The servo that raises a toy robot's right arm lies in an open tub; this piece shuts it in from above. A child must be able to close it without tools. It is in plain view at the shoulder.

Take the servo's output axis and the underside of its ears as datum, in mm. The servo is 22.8 long, 12.2 high and centred on the joint; it reaches 15.9 inboard and 6.8 outboard, and its front end is 6.1 ahead of the axis. Its gear housing, 11.6 across round the axis and 5.6 across at 6.6 behind it, goes on to 10.8 outboard. Its lead leaves the front end 11.9 inboard and runs out at the inner front corner. The ears are 32.3 by 2.5. The tub's end walls stand 10.5 ahead and 18.85 behind. Each has a springy loop with an opening 5.9 wide, centred 8.25 inboard, whose upper edge is 4.5 above the joint. The arm's end wall turns round both pieces: bore 20.3, from 12 to 13.7 outboard. The upright swing axis lies 3 inboard; the head's ear stands 23.9 from it, with 1.1 wires between. 60,000 a year.

Closing by hand and holding the servo without rattle are the two demands. I choose moulded ABS with 1.9 mm walls.

Each end wall has a barb, 5.2 mm wide and 0.55 mm proud. It ramps up gently, so the loop rides over it. Its back slopes too: the loop clears the crest by 0.25 mm and, springing in, draws the cover down tight. Inside, crush ribs and pips reach 0.04 mm into the servo's space.

The outboard end forms the upper half of the arm's bearing, a 20 mm neck with a 22.8 mm flange, so the arm's wall is held all round. A solid 26 mm collar behind the neck would be up to 4.8 mm thick beside walls of 1.9, and would sink in plain view. So the neck's 16.4 mm bore runs in to 8.85 outboard, and the collar starts only at 9.9, which leaves it 1.9 thick. Behind it the 20 mm neck is carried on to 6.95, the end wall's inner face: that wall is only 8.15 high, and the bore's crown, at 8.2, would pass over it and leave a slit. Round the smaller gear opening, which reaches 9.55 behind the axis and would leave the neck 0.45 thick, it is filled out to 1.9. The tub's half must match: I ask its designer for the same bore, neck and collar. A notch in the flange marks where the servo's lever must point.

The inner rear corner is rounded to 8 mm. It sweeps 22.4 mm from the swing axis, which leaves the wires room before the ear. There the wall thins to 1.1 mm, beside the servo's edge. Slots let the servo's ears through. A flat hexagon relief, 0.45 mm high, dresses the top.

CAD program (build123d, mm):

```python
"""Right lift cover."""

import math
from functools import cache
from build123d import *

WALL, TORSO_WALL, HOLDER_WALL = 1.6, 1.9, 1.9
PLAY = 0.15  # a side, where one moulding sits in another
CRUSH = 0.04  # a crush rib stands so far into the piece whose play it takes up
HOLDER_HOOK = (10, 12, 2.4, TORSO_WALL + 0.45, 1.9)
HOOK_TAB = 2.2
SHOULDER_X, SHOULDER_Y, LIFT_Z = 54, 8, 243
SEAM_Y = 10
HOLDER_HOOK_Z, HOLDER_FACE_X = 206, 42.1  # where the swing holder lies on the torso
HOLDER_X, HOLDER_Y, HOLDER_W = (-10.5, 18.85), (-20.5, 8.85), 8.15
HOLDER_REACH = SHOULDER_X - HOLDER_FACE_X
LIFT_CORNER_R = 8  # the lift holder's corner swings past the ear with the servo's lead between them
LEAD_X, LEAD_OUT_X = -7.4, 2.4  # the lead's channel before the servo; its slot in the swing holder's foot
SWING_EARS_Z, LIFT_EARS = 217, 3
CATCH_Y, CATCH_T, CATCH_REACH = (-13, -3.5), 1.2, 4.5
CATCH_BARB, CATCH_ROOM = 0.55, 0.25  # the barb's back slopes: the catch passes its crest with this room, and draws the cover down as it springs in
LEVER_FOOT, LEVER_H, LEVER_HUB = 11.3, 3.7, 8  # above the ears; height to the screw's seat; diameter
THRUST_R, THRUST_Y, COLLAR_R, JOURNAL_R, FLANGE_R = 8, 11.25, 13, 10, 11.4
DRUM_R, DRUM_IN, DRUM_CONE = 13.2, 14.5, 0.65
SERVO_L = 22.8
SERVO_W = 12.2
SERVO_EAR_T = 2.5
SERVO_UP = 6.8
SERVO_DOWN = 15.9
SERVO_AXIS = 6.1
SERVO_COLLAR = 11.6
SERVO_TOP = 10.8
SERVO_GEAR = (6.6, 5.6)
WIRE = 1.1


def around(corners):
    """Each corner with the one before and the one after it."""
    return zip(corners[-1:] + corners[:-1], corners, corners[1:] + corners[:1])


def legs(before, corner, after):
    """The two sides that leave a corner, and the tangent of half the angle between them."""
    u, v = (Vector(q[0] - corner[0], q[1] - corner[1]) for q in (before, after))
    return u, v, math.tan(math.radians(u.get_angle(v)) / 2)


def fitted(corners):
    """The outline with each radius cut down to what its sides have room for."""
    want = [c[2] / legs(b, c, a)[2] for b, c, a in around(corners)]
    room = [min(1, *(0.97 * side.length / (w + other or 1) for side, other in zip(legs(*three), (wb, wa)))) for three, (wb, w, wa) in zip(around(corners), around(want))]
    return [(x, y, r * share) for (x, y, r), share in zip(corners, room)]


def inward(corners):
    """For each side, the direction into the outline."""
    turn = math.copysign(1, sum(c[0] * a[1] - a[0] * c[1] for _, c, a in around(corners)))
    return [Vector(c[1] - a[1], a[0] - c[0]).normalized() * turn for _, c, a in around(corners)]


def inset(corners, by):
    """The outline moved inward, by one distance or by one for each side."""
    by, ways, out = by if isinstance(by, list) else [by] * len(corners), inward(corners), []
    for k, (x, y, r) in enumerate(fitted(corners)):
        m, n, d, e = ways[k - 1], ways[k], by[k - 1], by[k]
        move = (m + n) * ((d + e) / 2 / (1 + m.dot(n))) + (m - n) * ((d - e) / 2 / max(1 - m.dot(n), 0.5))
        hollow = legs(corners[k - 1], corners[k], corners[(k + 1) % len(corners)])[1].dot(m) < 0
        out.append((x + move.X, y + move.Y, r and max(r + (d + e) / 2 * (1 if hollow else -1), 0.3)))
    return out


def height(level, x):
    """A level is a height, or (height, slope along X)."""
    return level[0] + level[1] * x if isinstance(level, tuple) else level


def outline(corners, level=0):
    """The closed wire through the corners, rounded."""
    lift, turns = lambda p: Vector(p.X, p.Y, height(level, p.X)), []
    for before, corner, after in around(fitted(corners)):
        u, v, tangent = legs(before, corner, after)
        p, r, u, v = Vector(*corner[:2]), corner[2], u.normalized(), v.normalized()
        turns.append([lift(q) for q in (p + u * (r / tangent), p + (u + v).normalized() * (r * math.hypot(1, 1 / tangent) - r), p + v * (r / tangent))])
    edges = []
    for corner, (_, turn, following) in zip(corners, around(turns)):
        if corner[2]:
            edges.append(Edge.make_three_point_arc(*turn))
        edges.append(Edge.make_line(turn[2], following[0]))
    return Wire(edges)


def box(x0, x1, y0, y1, r=0):
    return [(x0, y0, r), (x1, y0, r), (x1, y1, r), (x0, y1, r)]


def hexagon(centre, across, r=0):
    """Corners on X."""
    return [(centre[0] + across / math.sqrt(3) * math.cos(math.radians(60 * k)), centre[1] + across / math.sqrt(3) * math.sin(math.radians(60 * k)), r) for k in range(6)]


def prism(corners, root, tip, draft=1.0):
    """The outline at height root, drawn to height tip and narrowing by the draft."""
    if not draft:
        return Solid.extrude(Face(outline(corners, root)), (0, 0, tip - root))
    return Solid.make_loft([outline(corners, root), outline(inset(corners, abs(tip - root) * math.tan(math.radians(draft))), tip)], ruled=True)


def turned(profile, at=(0, 0)):
    """A profile (radius, height) revolved about Z."""
    return Pos(*at) * Rot(0, 0, 37) * Solid.revolve(Face(Wire.make_polygon([(r, 0, z) for r, z in profile])), 360, Axis.Z)


def post(at, d, root, tip, draft=0.7):
    """A round post or core pin, d across at its tip."""
    return turned([(0, root), (d / 2 + abs(tip - root) * math.tan(math.radians(draft)), root), (d / 2, tip), (0, tip)], at)


def rib(corners, root, tip, draft=0.7):
    """A rib that has this outline at its tip."""
    return prism(corners, tip, root, -draft)


def mound(levels, wall=0.0, soft=0.7):
    """A faceted body that rises from Z = 0 through its levels, with softened creases. With wall: the room inside it."""
    rows = []
    for level, corners in levels:
        rows.append((level if isinstance(level, tuple) else (level, 0), fitted(corners) if isinstance(corners, list) else inset(rows[-1][1], corners)))
    if wall:
        faces = []  # for each band and side: how much it looks sideways and how much up
        for (low, below), (high, above) in zip(rows, rows[1:]):
            runs = [Vector(p[0] + q[0] - a[0] - b[0], p[1] + q[1] - a[1] - b[1]).dot(way) / 2 for (_, a, b), (_, p, q), way in zip(around(below), around(above), inward(below))]
            faces.append([Vector(high[0] - low[0], max(run, 0)).normalized() for run in runs])
        hollow = [((-1, 0), inset(rows[0][1], wall))]
        for k, (level, corners) in enumerate(rows[1:], 1):
            drop = wall if k == len(faces) else wall * min(1, 1.1 * sum(n.Y for band in faces[k - 1:k + 1] for n in band) / (2 * len(corners)) + 0.25)
            by = [min(max((wall - n.Y * drop) / n.X for n in sides), 1.3 * wall) for sides in zip(*faces[k - 1:k + 1])]
            hollow.append(((level[0] - drop, level[1]), inset(corners, by)))
        rows = hollow
    elif soft:
        def toward(a, b):
            share = min(0.3, soft / math.hypot(b[0][0] - a[0][0], sum(math.dist(p[:2], q[:2]) for p, q in zip(a[1], b[1])) / len(a[1])))
            mix = lambda p, q: tuple(u + (v - u) * share for u, v in zip(p, q))
            return mix(a[0], b[0]), [mix(p, q) for p, q in zip(a[1], b[1])]
        ends = rows + [(rows[-1][0], inset(rows[-1][1], soft))]
        rows = rows[:1] + [toward(ends[k], ends[k + step]) for k in range(1, len(rows)) for step in (-1, 1)][:-1] + ends[-1:]
    return Solid.make_loft([outline(corners, level) for level, corners in rows], ruled=True)


def lying(profile):
    """A profile (radius, x) revolved about X: a round body that lies in the parting plane."""
    return Rot(-90, 0, 0) * Solid.revolve(Face(Wire.make_polygon([(x, r, 0) for r, x in profile])), 360, Axis.X)


def above(level=0):
    return prism(box(-300, 300, -300, 300), level, 100, 0)


def across(corners, half):
    """A profile (X, Z) drawn along Y to both sides."""
    return Rot(90, 0, 0) * prism(corners, -half, half, 0)


def pair(shape, plane=Plane.YZ):
    return [shape, shape.mirror(plane)]


def notch(corners, top):
    """An opening in a shell's wall, from its rim up to top."""
    return prism(inset(corners, -0.03), -2, top)


def bore(at, d, z0, z1):
    return post(at, d, z0, z1, 0)


def hooks(at, size, face):
    """Two hooks, back to back and tied by a web, on a face at that height."""
    span, width, stem, gap, tab = size
    edge, top = span / 2, face + gap
    hook = prism(box(-width / 2, width / 2, edge - stem, edge), face - 0.5, top + tab + 0.05) + prism(box(-width / 2 + 0.15, width / 2 - 0.15, edge - 1, edge + HOOK_TAB), top, top + tab)
    web = prism(box(-1, 1, 1 - edge, edge - 1), face - 0.4, top + tab - 0.1)
    return [Pos(*at) * h - hook_windows(at, size, face) for h in (*pair(hook, Plane.XZ), web)]


def hook_windows(at, size, face):
    """The windows through which the core forms the hooks' undersides."""
    span, width, _, gap, _ = size
    window = rib(box(-width / 2 - 0.05, width / 2 + 0.05, span / 2 - 0.1, span / 2 + HOOK_TAB + 0.1), -1, face + gap, 0.6)
    return [Pos(*at) * w for w in pair(window, Plane.XZ)]


def honeycomb(at, size, bar, root, tip):
    """The relief of a hexagon in a ring of six bars."""
    side = [(-0.19 * size, size / 2 - bar, 0.3), (0.19 * size, size / 2 - bar, 0.3), (0.19 * size + 0.5 * bar, size / 2, 0.3), (-0.19 * size - 0.5 * bar, size / 2, 0.3)]
    return [prism(hexagon(at, 0.38 * size, 0.5), root, tip, 8), *(Pos(*at) * Rot(0, 0, 60 * k) * prism(side, root, tip, 8) for k in range(6))]


SIDES = (1, -1)


@cache
def holder_skin(upper, tub, wall=0.0):
    (front, rear), (foot, top) = HOLDER_X, HOLDER_Y
    bevel = [(14.6, foot, 0.8), (rear, foot + 3.8, 0.8)]  # inside the lift holder's round corner, where the servo's edge lies
    corner = bevel if upper and wall else [(rear, foot, LIFT_CORNER_R if upper else 1)]
    with BuildPart() as skin:
        add(mound([(0, [(front, foot, 1), *corner, (rear, top, 1), (front, top, 1)]), (HOLDER_W, 0.13)], wall, 0.4))
        if tub or not upper:
            add(mound([(0, box(-1.2, 6, foot - 5, foot + 5, 1.6)), (6.5 if tub else 4.5, 0.15)], 0.75 * wall, 0.6))
        if tub and not upper:
            hook = HOLDER_HOOK_Z - SWING_EARS_Z
            add(mound([(0, box(front + 4.9, rear - 7.5, hook - 9, hook + 14, 1)), (HOLDER_REACH, 0.2)], 0.85 * wall, 0))
    return skin.part


def journal():
    """Where the lift holder's neck begins and ends: the end wall of the arm's drum runs between."""
    face = DRUM_IN - LIFT_EARS + DRUM_CONE * JOURNAL_R / (DRUM_R - 0.6)
    return face - PLAY, face + WALL + 0.05 + PLAY


def holder_collar(upper):
    """Round the servo's output: the lift holder's collar, neck and flange, or the ring on which the lift tub runs."""
    top, (near, far) = HOLDER_Y[1], journal()
    if upper:
        # The neck starts at the end wall's inner face, as its bore is higher than that wall; a sleeve thickens it round the smaller gear cover
        root, back, gear = top - HOLDER_WALL, near - HOLDER_WALL, SERVO_GEAR[1] / 2 + PLAY + HOLDER_WALL
        ring = [(0, root - 0.3), (JOURNAL_R, root), (JOURNAL_R, back - 0.05), (COLLAR_R, back), (COLLAR_R, near - 0.7), (COLLAR_R - 1, near - 0.05), (JOURNAL_R, near), (JOURNAL_R, far), (FLANGE_R, far + 0.07), (FLANGE_R, far + 1.4), (0, far + 1.75)]
        sleeve = lying([(0, top - 0.6), (gear, top - 0.6), (gear, back + 0.5), (0, back + 0.5)])
        return (Rot(0, 0, 90) * lying(ring) + Pos(SERVO_GEAR[0], 0) * Rot(0, 0, 90) * sleeve) & above()
    ring = [(THRUST_R, top - 0.3), (THRUST_R, THRUST_Y - 0.35), (THRUST_R - 0.3, THRUST_Y - 0.05), (0, THRUST_Y + 0.2)]
    return Rot(0, 0, 90) * lying([(0, top - 0.6), *ring]) & above()


def holder_windows(upper, tub):
    """Openings that the core forms: for the servo's ears, its gear covers and its lead."""
    front, foot, end = HOLDER_X[0], HOLDER_Y[0], SERVO_TOP + PLAY if upper else THRUST_Y + 1
    cuts = [notch(box(x - 2.6, x + 2.6, -PLAY - 0.1, SERVO_EAR_T + PLAY + 0.1), SERVO_W / 2 + PLAY) for x in HOLDER_X]
    cuts += [Pos(x, 0) * Rot(0, 0, 90) * lying([(0, 6), (d / 2 + PLAY, 6), (d / 2 + PLAY, end), (0, end + 0.1)]) for x, d in ((0, SERVO_COLLAR), SERVO_GEAR)]
    if upper:
        cuts.append(Rot(0, 0, 90) * lying([(0, HOLDER_Y[1] - 0.2), (JOURNAL_R - 1.8, HOLDER_Y[1]), (JOURNAL_R - 1.8, 17), (0, 17)]))  # the neck's bore, in to the end wall
        cuts.append(notch(box(-FLANGE_R - 1, 0.7 - FLANGE_R, journal()[1] - 0.5, 17), 0.6))  # the mark for the lift lever's arrow
        return cuts + [notch(box(front - 1, LEAD_X + 1.2, foot - 1, foot + 3), 4.3)]
    cuts.append(notch(box(LEAD_OUT_X - 0.75, LEAD_OUT_X + 0.75, foot - 6, foot - 3), 1.5 * WIRE + 0.25))
    return cuts + (hook_windows(holder_hooks(), HOLDER_HOOK, HOLDER_REACH) if tub else [])


def servo_ribs():
    """Crush ribs and pips that hold the servo on five sides, the other half's on the sixth; the front ribs keep the lead's channel open"""
    (front, rear), (foot, top), floor = HOLDER_X, HOLDER_Y, HOLDER_W - HOLDER_WALL
    ribs = [box(front + 1, CRUSH - SERVO_AXIS, y - 0.6, y + 0.6) for y in (-7.4, 5)] + [box(SERVO_L - SERVO_AXIS - CRUSH, rear - 1, y - 0.6, y + 0.6) for y in (-13, 5)]
    ribs += [box(11, 12.2, foot + 1, CRUSH - SERVO_DOWN), box(11, 12.2, SERVO_UP - CRUSH, top - 1)]
    return [prism(corners, floor + 0.1, 0.8, 0.5) for corners in ribs] + [post((x, y), 1.2, floor + 0.3, SERVO_W / 2 - CRUSH, 20) for x in (-4.9, 14.5) for y in (-13.5, 3.2)]


def swing_frame():
    """Under the lift tub: it runs on the swing holder's collar, and four of its ribs wedge on the swing lever."""
    front, axis, half, key = HOLDER_X[0] + 0.4, -LIFT_EARS, THRUST_R - 0.3, LEVER_HUB / 2
    walls = [box(s * (half - 1.4), s * half, axis - 9, axis + half - 0.1) for s in SIDES] + [box(front, 12, axis + half - 1.4, axis + half)]
    keys = [box(x0, x1, axis - 9.1, axis - 7.7) for x0, x1 in ((front, -key), (key, 12))] + [box(s * key, s * (half - 0.5), axis + 3, axis + 4.2) for s in SIDES]
    return [rib(corners, HOLDER_W - 0.5, LIFT_Z - SWING_EARS_Z - THRUST_Y - 0.1) for corners in walls + keys]


def holder_hooks():
    return SEAM_Y - SHOULDER_Y, HOLDER_HOOK_Z - SWING_EARS_Z


def at_both_ends(shape):
    """A feature drawn outside X = 0, on each end wall of a holder."""
    return [Pos(HOLDER_X[1]) * shape, Pos(HOLDER_X[0]) * shape.mirror(Plane.YZ)]


def catch_window(by=0.0):
    return prism(box(-0.02, 3, CATCH_Y[0] + 1.8, CATCH_Y[1] - 1.8), -CATCH_REACH - by, 6, -0.7)


@cache
def holder_half(upper, tub):
    """The tub is on the torso's side or below; the cover clicks into its two catches."""
    (front, rear), (foot, top), (low, high) = HOLDER_X, HOLDER_Y, CATCH_Y
    with BuildPart() as half:
        add(holder_skin(upper, tub))
        add(holder_collar(upper))
        add(at_both_ends(prism(box(-1, 1.7, 4, 6), 0, 2.6) + prism(box(-1, 0.9, 5, 8.3), 0, 2.2)))
        if tub:
            loop = prism(box(-1, CATCH_T + 0.05, low, high, 0), 0, 4.5) + prism(box(0.05, CATCH_T + 0.05, low, high), 0, -CATCH_REACH - 1.7, 0.7)
            add(at_both_ends(loop - catch_window()))
        else:
            barb = [(-CATCH_BARB, 0, 0), (0, 0, 0), (CATCH_BARB, CATCH_REACH - 1, 0), (CATCH_BARB, CATCH_REACH - CATCH_ROOM, 0), (-CATCH_BARB, CATCH_REACH + CATCH_ROOM, 0)]
            add(at_both_ends(Pos(0, (low + high) / 2) * across(barb, 2.6)))
            add(honeycomb(((front + rear) / 2, (foot + top) / 2), 19, 2, HOLDER_W - 0.2, HOLDER_W + 0.45))
        if tub and upper:
            seat = LIFT_Z - SWING_EARS_Z - LEVER_FOOT - LEVER_H
            add(swing_frame())
            add(post((0, -LIFT_EARS), 7.2, HOLDER_W - 0.5, seat))
            add(post((0, -LIFT_EARS), 4.5, 4, seat - 1.6) + bore((0, -LIFT_EARS), 2.3, 4, 15), mode=Mode.SUBTRACT)
        if tub and not upper:
            add([rib(box(front + 0.4, rear - 4, y, y + 1.4), HOLDER_W - 0.5, HOLDER_REACH) for y in (foot + 5, 5.5)])
            add(rib(box(-0.5, 0.5, 6, 7.7), HOLDER_W - 0.5, HOLDER_REACH - 0.3))  # the mark for the swing lever's arrow
        add(holder_skin(upper, tub, HOLDER_WALL), mode=Mode.SUBTRACT)
        add(holder_windows(upper, tub), mode=Mode.SUBTRACT)
        add(servo_ribs())
        if tub and not upper:
            add(hooks(holder_hooks(), HOLDER_HOOK, HOLDER_REACH))
    return half.part


result = holder_half(True, False)
```
